- Lifts one corner of a 26 g quadcopter, turning anticlockwise seen from above.
- Thrust: 0.063 N in hover, 0.11 N at 45,000 rpm, where the motor gives 0.57 mN m. Top speed is 49,000 rpm.
- Datum: the motor's front face, on its axis, heights upward.
- Shaft: plain, 0.8 mm in diameter, ending at 4.5 mm. A 2.2 mm bearing boss round it stands 0.5 mm high and must not be touched.
- Housing: a fixed neck with a 3.75 mm bore surrounds the shaft up to 4.8 mm. Within 20 mm of the axis nothing else is higher than 5.5 mm.
- The nearest neighbouring rotor's axis is 44 mm away; the box lid is 18.5 mm up.
- It will hit furniture and fingers indoors.
- 200,000 a year.

Blades that hit furniture should bend and not snap, so I mould them in PA6. A 36.6 mm disc leaves 7.4 mm to an equal neighbour. The two blades are widest, 5.3 mm, at 10.5 mm radius, and flatten toward the tip. They are about 0.7 mm thick so that they fill, with blunt 0.3 mm edges.

At 45,000 rpm one blade of about 0.05 g, centred near 10 mm, pulls with 0.00005 x 0.010 x 4,712² = 11 N. Over 2 mm² near the root that is about 5.5 MPa, low for nylon.

The hub is slim, 2.6 mm at its foot, so it reaches down inside the neck to grip the short shaft and still carries the blades above the housing. Its blind bore is 3.6 mm deep, with three flats that the shaft crushes by 0.04 mm each. The bore's end stops on the shaft's tip and keeps the hub 0.4 mm off the bearing boss. A 1 mm hole from the top keeps the hub's wall even.

The part in build123d (millimetres):

```python
"""Propeller CCW, with z up from the foot of its hub, which sits 0.9 mm above the motor's front face.

SEAM, MOTOR_Z and HUB_Z are heights above the floor that the quadcopter stands on.
"""

import math
from functools import cache
from build123d import *

SEAM = 17.8  # shell joint above the floor
POD_EDGE = 0.3
POD_STEP = 0.2
MOTOR_SEAT = 8.7  # shoulder under the neck
SHAFT_OUT = 4.5
MOTOR_Z = SEAM + MOTOR_SEAT
HUB_Z = 27.4
HUB_D, HUB_FOOT_D, HUB_H, HUB_WAIST = 2.8, 2.6, 9.5, 6.4
HUB_BORE, HUB_GRIP = 0.85, 0.72  # three flats in the bore are crushed by the motor's 0.8 shaft
HUB_CORE, HUB_WEB = 1, 0.8  # the web stops on the shaft's tip
BLADE_LAND, BLADE_CAMBER = 0.3, 0.03  # blunt edges and a blade that fills
BLADE = [(0.9, 1.9, 7.45, 0.9, 0.9), (2.5, 2.8, 7.5, 1.1, 0.8), (4.5, 3.7, 7.45, 1.25, 0.72), (7.5, 4.75, 7.35, 1.4, 0.7), (10.5, 5.3, 7.25, 1.4, 0.68),
         (13, 5.25, 7.15, 1.3, 0.68), (15.5, 4.45, 7.05, 1, 0.67), (17.1, 3.1, 7, 0.65, 0.65), (17.9, 1.9, 6.98, 0.38, 0.6), (18.3, 0.7, 6.97, 0.14, 0.4)]
ON_FLOOR = (Align.CENTER, Align.CENTER, Align.MIN)


def turned(points, rounded=(), radius=POD_EDGE, steps=()):
    """A ring or plug about z from (r, z) corners; those numbered in rounded get a radius, and those in steps a small one."""
    with BuildPart() as part:
        with BuildSketch(Plane.XZ) as profile:
            Polygon(*points, align=None)
            for corners, r in ((rounded, radius), (steps, POD_STEP)):
                if corners:
                    fillet([profile.vertices().sort_by_distance((*points[k], 0))[0] for k in corners], r)
        revolve(axis=Axis.Z)
    return part.part


def blade():
    """One cambered blade along +x, which turns anticlockwise as seen from above."""
    stops = [-1, -0.9, -0.75, -0.45, 0, 0.45, 0.75, 0.9, 1]
    with BuildPart() as wing:
        for radius, chord, z, rise, thick in BLADE:
            middle = lambda s: z + s * rise / 2 + BLADE_CAMBER * chord * (1 - s * s)
            skin = lambda up: [Vector(s * chord / 2, middle(s) + up * (thick - (thick - BLADE_LAND) * s ** 8) / 2) for s in stops]
            with BuildSketch(Plane.YZ.offset(radius)):
                with BuildLine():
                    add([Edge.make_spline(skin(up), parameters=stops) for up in (1, -1)])
                    for end in (0, -1):
                        Line(skin(1)[end], skin(-1)[end])
                make_face()
        loft()
    return wing.part


@cache
def propeller_outside():
    r = HUB_D / 2
    crown = (HUB_CORE / 2 + 0.1, HUB_H)
    centre = HUB_H - math.sqrt(r * r - crown[0] ** 2)
    with BuildPart() as propeller:
        with BuildSketch(Plane.XZ):
            with BuildLine():
                Polyline(crown, (0, HUB_H), (0, 0), (HUB_FOOT_D / 2, 0), (r, HUB_WAIST), (r, centre))
                RadiusArc((r, centre), crown, -r)
            make_face()
        revolve(axis=Axis.Z)
        for angle in (0, 180):
            add(blade(), rotation=(0, 0, angle))
    return propeller.part


def hub_bores():
    """The blind seat for the shaft, with its lead-in and three flats, and the cored hole above it."""
    tip = MOTOR_Z + SHAFT_OUT - HUB_Z
    with BuildPart() as seat:
        with BuildSketch():
            Circle(HUB_BORE / 2)
            RegularPolygon(HUB_GRIP / 2, 3, major_radius=False, mode=Mode.INTERSECT)
        extrude(amount=tip)
        Cone(HUB_BORE / 2 + 0.15, HUB_GRIP / 2 - 0.05, 0.45, align=ON_FLOOR)
    core = turned([(0, tip + HUB_WEB), (HUB_CORE / 2 - 0.06, tip + HUB_WEB), (HUB_CORE / 2, HUB_H), (0, HUB_H)])
    return seat.part, core


with BuildPart() as propeller:
    add(propeller_outside())
    add(hub_bores(), mode=Mode.SUBTRACT)

result = propeller.part
```
